I'd like you to take on the floor of the dust collector's rolling chip drum. The drum's shell is 618.4 mm in inside diameter and 0.8 mm thick. Its lower edge is the datum.

Four castors mount under the floor, on a circle of 292 mm radius. Each screws into an M10 nut on a steel pad, 5 mm thick and 30° long, which is welded to the floor's border and rim. For the pads, the floor needs a level underside 15 mm above the datum, from 275 to 302 mm radius. When a full drum is towed against a 10 mm threshold, each leading castor twists its pad with about 19 N·m.

Inside lie up to 50 kg of chips. While the machine runs, 1,700 Pa of suction lifts the floor with up to 510 N. The joint to the shell must be airtight.

A steel hoop of 298 mm radius presses an antistatic liner onto the floor, and its charge has to drain there. The drum should keep at least 150 litres. We make 2,000 a year.

A deep-drawing tool doesn't pay at 2,000 a year, so the floor is spun over a former from 2 mm DC01, which forms and welds well.

Chips press it down with 500 N and suction pulls it up with 510 N, so the middle is crowned. It rises 14 mm between 275 and 80 mm radius and is level inside that. This stiffens the sheet and costs only about 1.5 litres.

Outside 275 mm the border is level, as a seat for the castors' pads below and for the liner's hoop above. The pads spread each castor's twist over border and rim; the 2 mm sheet alone would yield under it. The powder coat is masked on that border, so that the liner's charge reaches bare steel.

The rim turns down 15 mm to the shell's lower edge. There it backs the thin shell and offers an edge for an airtight weld. It tapers: near the top it has 1 mm of play all round and enters the shell easily, and at its lower edge it fits size for size when pressed home. The corner between border and rim has a 4 mm inside radius.

The model, in CadQuery:

```python
"""Drum floor. A crowned pan, rim down, welded into the shell; the underside of its flat border lies on z = 0."""

import cadquery as cq

DRUM_R = 310
DRUM_Z = 60
DRUM_T = 0.8
FLOOR_T = 2
FLOOR_CORNER = 4
BOSS_H = 13
CASTOR_PAD_T = 5
FLOOR_LEAD = 1  # its tapered rim enters the shell with this play, and is pressed home
FLOOR_CROWN = [(0, 14), (80, 14), (275, 0)]  # stiffens the floor against chips and suction
SMALL_H = 57
FLOOR_Z, FLOOR_R = SMALL_H + BOSS_H + CASTOR_PAD_T, DRUM_R - DRUM_T - FLOOR_T
FLOOR_LINE = [*FLOOR_CROWN, (FLOOR_R - FLOOR_LEAD, 0), (FLOOR_R, DRUM_Z - FLOOR_Z)]  # its underside


def sheet_section(points, t, r):
    """Sheet t thick on the left of a line through (x, z) points, whose corners have the radius r."""
    line = [cq.Vector(x, z, 0) for x, z in points]
    normals = [cq.Vector(a.y - b.y, b.x - a.x, 0).normalized() for a, b in zip(line, line[1:])]

    far_side = [line[0] + normals[0] * t]
    corners = []
    for p, n1, n2 in zip(line[1:-1], normals, normals[1:]):
        q = p + (n1 + n2) * (t / (1 + n1.dot(n2)))
        far_side.append(q)
        # the far side is wider around a right turn, tighter around a left turn
        corners += [(p, r), (q, r + t if n1.cross(n2).z < 0 else r - t)]
    far_side.append(line[-1] + normals[-1] * t)

    outline = [(p.x, p.y) for p in line + far_side[::-1]]
    section = cq.Sketch().polygon(outline + outline[:1])
    for p, radius in corners:
        section = section.reset().vertices(cq.selectors.NearestToPointSelector(p.toTuple())).fillet(radius)
    return section.reset()


floor = (
    cq.Workplane("XZ")
    .placeSketch(sheet_section(FLOOR_LINE, FLOOR_T, FLOOR_CORNER))
    .revolve(360, (0, 0, 0), (0, 1, 0))
)

result = floor
```
